Please design the yellow front-right corner of a robot's cowl, from its chin up to the roof. x runs right from the centre plane, y rearward, z up from the floor. The cowl's side is at x 314; on the centre plane its nose leans back from y -213 at z 480 to y -130 at z 750, and it curves back to about y -115 at the side. The roof is an arc of radius 3000 in y and z, with its crest at y 570, z 810. Neighbours: a central bowl with a round edge of radius 137 about z 668, which runs on straight at x 117 above and x 37 below, and with a rim that reaches 8 mm behind this corner's edge; a black roof cap between x 174 and 283, from y -128 back; a roof rail outside the lid opening, from x 283 inward and y -12 back, its underside 13 mm under the roof; and the side tile, which starts at y 100. That tile has holes through its 4 mm edge rib at x 294, z 757 (6 mm) and x 300, z 737 (6.6 mm). The cap takes a 3.5 mm tapping screw from the front at x 266, z 705. The frame offers an M5 thread at x 310, y -22, z 715. Between bowl and cap, the lid's seal needs a ledge 8.4 mm under the roof, from y -12 to -1. Hand knocks and weather; two a year.

This corner curves in two directions and meets four neighbours, so it is sintered in PA12 with a 3 mm wall. A mould for two a year would cost far more than the prints.

Seams decide most of its inside. Along the cap's edges, steps reach 8 mm under the neighbour, giving the glue a face instead of a 3 mm edge. At y 100 the wall thickens into a rib with two 5.8 mm pegs. The tighter hole locates the upper one; the looser one lets the print vary.

A boss inside the nose guides the cap's screw, whose head sinks into a 7.2 mm counterbore. A pad behind the side wall meets the frame's end for the M5 screw.

Cheek and side tile are bonded bare, then filled, sanded and painted together, so the yellow runs across the seam. Their other glue faces are masked.

The model, in CadQuery:

```python
"""Right cheek. Here x runs left from the centre plane, so the finished part stands at negative x."""

import math
import cadquery as cq

CLEAR = {3: 3.4, 4: 4.5, 5: 5.5, 6: 6.6, 8: 9}  # clearance holes, ISO 273 medium
WALL = 3  # of all printed tiles, the lid's skin and the side panels
BOND, INSET_GAP = 0.1, 0.35  # glue line between two tiles, and beside what is let into one
ROOF_R, ROOF_Y, ROOF_Z = 3000, 570, 810  # the roof is an arc with this crest
COWL_X, COWL_EDGE_R = 314, 30
NOSE_ROWS = [(480, -213), (560, -211), (610, -202), (665, -179), (712, -153), (750, -130)]  # height, and y on the centre line
NOSE_CORNER_Y, NOSE_SWEEP = -120, 0.2  # the corners fall back as the middle comes forward
CHIN = [(0, 495), (82, 498), (144, 513), (219, 538), (278, 561), (330, 585)]  # lower edge seen from the front
CHIN_END_Y = -70
FLANK_EDGE = [(CHIN_END_Y, 599), (-22, 627), (49, 660), (135, 688), (231, 710), (311, 724), (373, 729)]  # lower edge seen from the side
FLANK_TAIL = [(390, 762), (432, 785), (450, 815)]
FLANK_SPLIT_Y = 100  # the printer takes 380 at most
RIB_W, RIB_H = 8, 9  # bonding ribs along the tiles' seams
LAP, PEG_D, PEGS = 8, 6, [(294, 16), (300, 36)]  # each tile laps under its neighbour, or is pegged to it (x, depth under the roof)
RAIL_LAP_Y, CAP_LAP_Y = (45, 335), (-85, -20)
CENTRE_X, NOTCH_X = 117, 37  # half widths of the black middle and of the chin's notch
BOWL_R, BOWL_Z = 137, 668
CAP_OUTLINE = [(174, -116, 4), (206, -128, 40), (283, -114, 6)]  # front of the strip cap: x, y, corner radius
CAP_SCREW = (266, -124, 705)
GROOVE_W = 1.5
NOSE_GROOVE_Y = (-128, -108)
LID_Y, LID_X = -12, 232  # front and sides of the roof opening
RAIL_X = 283
RAIL_SINK = 10
LEDGE_SINK = 8.4
STRIP_X = 174
PANEL_X = 305
SMALL = 20
POST_Y = (-22, 368, 603)
TOP_Z = 725
FRONT_RAIL_X = COWL_X - WALL - 1


def roof_z(y, over=0):
    """Height of the roof's arc, or of a parallel to it."""
    return ROOF_Z - ROOF_R + math.sqrt((ROOF_R + over) ** 2 - (y - ROOF_Y) ** 2)


def roof_angle(y):
    return math.degrees(math.asin((ROOF_Y - y) / ROOF_R))


def block(x0, x1, y0, y1, z0, z1):
    return cq.Workplane("XY", origin=(x0, y0, z0)).box(x1 - x0, y1 - y0, z1 - z0, centered=False)


def along_roof(section, y0, y1):
    """A section (x, height over the roof) swept along the roof's arc; its ends are square to the roof."""
    tilt = math.radians(roof_angle(y0))
    plane = cq.Plane(origin=(0, y0, roof_z(y0)), xDir=(1, 0, 0), normal=(0, -math.cos(tilt), -math.sin(tilt)))
    return (
        cq.Workplane(plane)
        .polyline(section)
        .close()
        .revolve(roof_angle(y0) - roof_angle(y1), (0, -ROOF_R, 0), (-1, -ROOF_R, 0))
    )


def roof_layer(x0, x1, low, high, y0=-150, y1=520):
    return along_roof([(x0, low), (x1, low), (x1, high), (x0, high)], y0, y1)


def cowl_body(inset=0):
    """The cowl as one solid, or the room that lies so far inside it."""
    wide = COWL_X + 16
    rows = []
    for z, y in NOSE_ROWS:
        corner = NOSE_CORNER_Y + (NOSE_CORNER_Y - y) * NOSE_SWEEP + 1.1 * inset
        row = (
            cq.Workplane("XY", origin=(0, 0, z))
            .moveTo(-wide, corner)
            .threePointArc((0, y + 1.15 * inset), (wide, corner))
            .lineTo(wide, -300)
            .lineTo(-wide, -300)
            .close()
        )
        rows.append(row.val())
    nose = cq.Workplane(obj=cq.Solid.makeLoft(rows))

    # the chin climbs toward the corners
    chin = (
        cq.Workplane("XZ", origin=(0, 600, 0))
        .spline([(x, z + 1.05 * inset) for x, z in [(-x, z) for x, z in CHIN[:0:-1]] + CHIN])
        .lineTo(wide, 400)
        .lineTo(-wide, 400)
        .close()
        .extrude(1200)
    )

    half = COWL_X - inset
    bottom = NOSE_ROWS[0][0] + 5
    return (
        cq.Workplane("YZ", origin=(-half, 0, 0))
        .moveTo(-240, roof_z(-240, -inset))
        .threePointArc((150, roof_z(150, -inset)), (500, roof_z(500, -inset)))
        .lineTo(500, bottom)
        .lineTo(-240, bottom)
        .close()
        .extrude(2 * half)
        .cut(nose)
        .edges()
        .filter(lambda e: e.Center().z > CHIN[0][1] and e.Center().y < 490)
        .fillet(COWL_EDGE_R - inset)
        .cut(chin)
    )


def flank_cut():
    """All that lies under the flank's lower edge and behind its tail."""
    return (
        cq.Workplane("YZ", origin=(-400, 0, 0))
        .spline(FLANK_EDGE)
        .spline(FLANK_TAIL, includeCurrent=True)
        .lineTo(520, FLANK_TAIL[-1][1])
        .lineTo(520, 400)
        .lineTo(CHIN_END_Y, 400)
        .close()
        .extrude(800)
    )


def centre_zone(grow=0):
    """The black middle of the nose: the round recess, the roof over it and the notch under it."""
    depth = LID_Y + grow + 260
    return (
        cq.Workplane("XZ", origin=(0, -260, 0))
        .moveTo(0, BOWL_Z)
        .circle(BOWL_R + grow)
        .extrude(-depth)
        .moveTo(0, BOWL_Z + 100)
        .rect(2 * (CENTRE_X + grow), 200)
        .extrude(-depth)
        .moveTo(0, BOWL_Z - 150)
        .rect(2 * (NOTCH_X + grow), 100)
        .extrude(-depth)
    )


def cap_zone(wider=0, longer=0):
    (x0, y0, r0), (x1, y1, r1), (x2, y2, r2) = CAP_OUTLINE
    front = [(x0 - wider, y0 - longer), (x1, y1 - longer), (x2 + wider, y2 - longer)]
    back = [(x2 + wider, LID_Y + longer), (x0 - wider, LID_Y + longer)]
    low, high = CAP_SCREW[2] + 8 - longer, 800
    zone = cq.Workplane("XY", origin=(0, 0, low)).polyline(front + back).close().extrude(high - low)
    for (x, y), r in zip(front, (r0, r1, r2)):
        zone = zone.edges(cq.selectors.NearestToPointSelector((x, y, (low + high) / 2))).fillet(r)
    return zone


def lap(tip, edge, root, under, y0, y1):
    """A step on a tile's edge, on which its neighbour's underside is laid and glued."""
    low = under - BOND - WALL
    return along_roof([(tip, low), (root, low), (root, under + 1), (edge, under + 1), (edge, under - BOND), (tip, under - BOND)], y0, y1)


def cowl_shell():
    """The left half of the cowl's wall, with the ribs along its seams and the roof left open."""
    seams = (
        block(LID_X, PANEL_X + 10, FLANK_SPLIT_Y - RIB_W / 2, FLANK_SPLIT_Y + RIB_W / 2, roof_z(FLANK_SPLIT_Y) - 45, 850)
        .union(roof_layer(RAIL_X - RIB_W, RAIL_X + RIB_W / 2, -RAIL_SINK - WALL, 5, LID_Y - 5))
        .union(block(BOWL_R + 2, STRIP_X - 3, -200, LID_Y, BOWL_Z + 48, 850).cut(cowl_body(2 * WALL + 2)))
        .union(block(0, RAIL_X, LID_Y - RIB_W / 2, LID_Y + 5, roof_z(LID_Y) - RIB_H - WALL, 850))
    )
    room = cowl_body(WALL).cut(seams)
    return (
        cowl_body()
        .cut(room)
        .intersect(block(1, 400, -300, 600, 400, 900))
        .cut(block(-5, RAIL_X + BOND, LID_Y, 600, 400, 900))
        .cut(flank_cut())
        .union(lap(RAIL_X - LAP, RAIL_X + BOND, RAIL_X + RIB_W / 2, -RAIL_SINK - WALL, *RAIL_LAP_Y))
    )


def sill(x0, x1):
    """The ledge behind the nose on which the lid's front edge lies."""
    return roof_layer(x0, x1, -LEDGE_SINK - WALL, -LEDGE_SINK, LID_Y - 4, LID_Y + 11)


def groove(x, y0, y1):
    """A groove in the top of the cowl, half as deep as its wall."""
    return block(x, x + GROOVE_W, y0, y1, CAP_SCREW[2], ROOF_Z).cut(cowl_body(WALL / 2))


def peg(x, deep):
    return (
        cq.Workplane("XY", origin=(x, FLANK_SPLIT_Y, roof_z(FLANK_SPLIT_Y) - deep))
        .polyline([(0, 0), (PEG_D / 2 - BOND, 0), (PEG_D / 2 - BOND, RIB_W - 1), (PEG_D / 2 - 1, RIB_W), (0, RIB_W)])
        .close()
        .revolve(360, (0, 0, 0), (0, 1, 0))
    )


def make_left_cheek():
    x, y, z = CAP_SCREW
    boss = cq.Workplane("XZ", origin=(x, y + 10, z)).circle(6).extrude(30).intersect(cowl_body(WALL / 2))
    cheek = (
        cowl_shell()
        .intersect(block(0, 400, -300, FLANK_SPLIT_Y, 400, 900))
        .union(boss)
        .cut(centre_zone(BOND))
        .cut(cap_zone(INSET_GAP, BOND))
        .cut(groove(RAIL_X - GROOVE_W / 2, *NOSE_GROOVE_Y))
        .union(sill(CENTRE_X + BOND, STRIP_X - INSET_GAP))
    )
    for edge, way in ((STRIP_X, 1), (RAIL_X, -1)):
        cheek = cheek.union(lap(edge + way * LAP, edge - way * INSET_GAP, edge - way * RIB_W / 2, -WALL, *CAP_LAP_Y))
    for peg_x, deep in PEGS:
        cheek = cheek.union(peg(peg_x, deep))

    screw = cq.Workplane("XZ", origin=CAP_SCREW)
    cheek = cheek.cut(screw.circle(3.6).extrude(20, combine=False))
    cheek = cheek.cut(cq.Workplane("XZ", origin=CAP_SCREW).circle(CLEAR[4] / 2 - 0.3).extrude(-12))

    post = (FRONT_RAIL_X, POST_Y[0], TOP_Z - SMALL / 2)
    cheek = cheek.union(cq.Workplane("YZ", origin=post).circle(7).extrude(WALL))
    return cheek.cut(cq.Workplane("YZ", origin=post).circle(CLEAR[5] / 2).extrude(2 * WALL))


result = make_left_cheek().mirror("YZ")
```
